Status lamp cover for a parking robot, seen from a distance by day. Measured along the sloping top cover: y from the robot's end, x from the centre line.

- It lies on a 3 mm aluminium cover and must keep rain out of two light slots, each 14 × 80 mm, centred at x ±99, y 410. Green LEDs shine up through them from a board 25 mm below the cover.
- On its inner side is a raised V, 3 mm high. The V's tip is at y 305 with corners of 65 mm radius; its flanks start at x ±76 and open at 5°.
- It may not stand higher than the V.
- Free area around the V: x ±130, y 270 to 700.
- Sun, frost, shoes.
- Required: 20 a year.

The lens is a single horseshoe round the V's tip, but it glows only over the two slots; the rest lies on closed aluminium. The lamp has to be seen from all sides, so the acrylic must be a diffusing grade. Through a clear tint the LEDs, 28 mm below the lens, would be seen across a 14 mm slot only within 27° of upright. It is laser-cut from tinted acrylic and bonded to the cover with foam tape 0.8 mm thick, which seals and gives way as the acrylic expands. It is 2 mm thick, and with the tape 2.8 mm high; at 3 mm it would stand 0.8 mm higher than the V, which is not allowed. The sheet must be extruded, which is at most 0.2 mm over its thickness; cast sheet can be 0.6 mm over, and would stand above the V. It has no screw holes to crack or leak.

It is 232 mm wide and runs from y 285 to 620. The outer corners have an 80 mm radius. The inner edge follows the V with a gap of 0.6 mm along the flanks and up to 0.9 mm round the tip's corners, for tolerance and for the acrylic's greater expansion.

Both slots are fully covered. The bond has 10 mm of width outside each slot but only about 3 mm at the narrowest place inside, where the V's flank comes closest. That is the place to watch for leaks. Toward the ends the band narrows to about 4 mm, so it must be handled with care until it is bonded down.

The model, in FreeCAD:

```python
"""Lens. Status lamp round the rib's tip."""

import math

import FreeCAD as App
import Part
from FreeCAD import Vector

REAR_AXLE = 1590
RIB_TIP = 305
RIB_TIP_X = 76
RIB_FLANK = 5
RIB_R = 65
LENS_T = 2  # extruded sheet; on 0.8 of foam tape it stays below the rib's top, at 3
LENS_TIP, LENS_X, LENS_WIDEST, LENS_END, LENS_R = 285, 116, 480, 620, 80
FRAME_X = 225
COVER_END = REAR_AXLE - FRAME_X


def outline(corners):
    """A polygon; a third number rounds that corner."""
    points = [Vector(c[0], c[1], 0) for c in corners]
    edges = []
    starts, ends = [], []
    arcs = []
    for i, c in enumerate(corners):
        p = points[i]
        if len(c) > 2:
            before = (points[i - 1] - p).normalize()
            after = (points[(i + 1) % len(points)] - p).normalize()
            half = before.getAngle(after) / 2
            length = c[2] / math.tan(half)
            middle = p + (before + after).normalize() * (c[2] / math.sin(half) - c[2])
            starts.append(p + before * length)
            ends.append(p + after * length)
            arcs.append(Part.Arc(starts[-1], middle, ends[-1]).toShape())
        else:
            starts.append(p)
            ends.append(p)
            arcs.append(None)
    for i, arc in enumerate(arcs):
        if arc:
            edges.append(arc)
        edges.append(Part.LineSegment(ends[i], starts[(i + 1) % len(starts)]).toShape())
    return Part.Face(Part.Wire(edges))


def mirrored(corners):
    """The right half of an outline, completed by its left half."""
    return corners + [(-c[0], *c[1:]) for c in reversed(corners)]


def rib_x(y):
    return RIB_TIP_X + (y - RIB_TIP) * math.tan(math.radians(RIB_FLANK))


def vee(inside, radius, end=COVER_END):
    """The V's outline, that far inside its outer edge, and a quarter more at the tip; a negative figure lies outside."""
    tip = RIB_TIP + inside * 1.25
    return outline(mirrored([(rib_x(tip) - inside, tip, radius), (rib_x(end) - inside, end)]))


part = outline(mirrored([(LENS_X, LENS_TIP, LENS_R), (LENS_X, LENS_WIDEST, 300), (rib_x(LENS_END) + 5, LENS_END)])).extrude(Vector(0, 0, LENS_T))
part = part.cut(vee(-0.6, RIB_R).extrude(Vector(0, 0, LENS_T)))

result = part
Part.show(result)
```
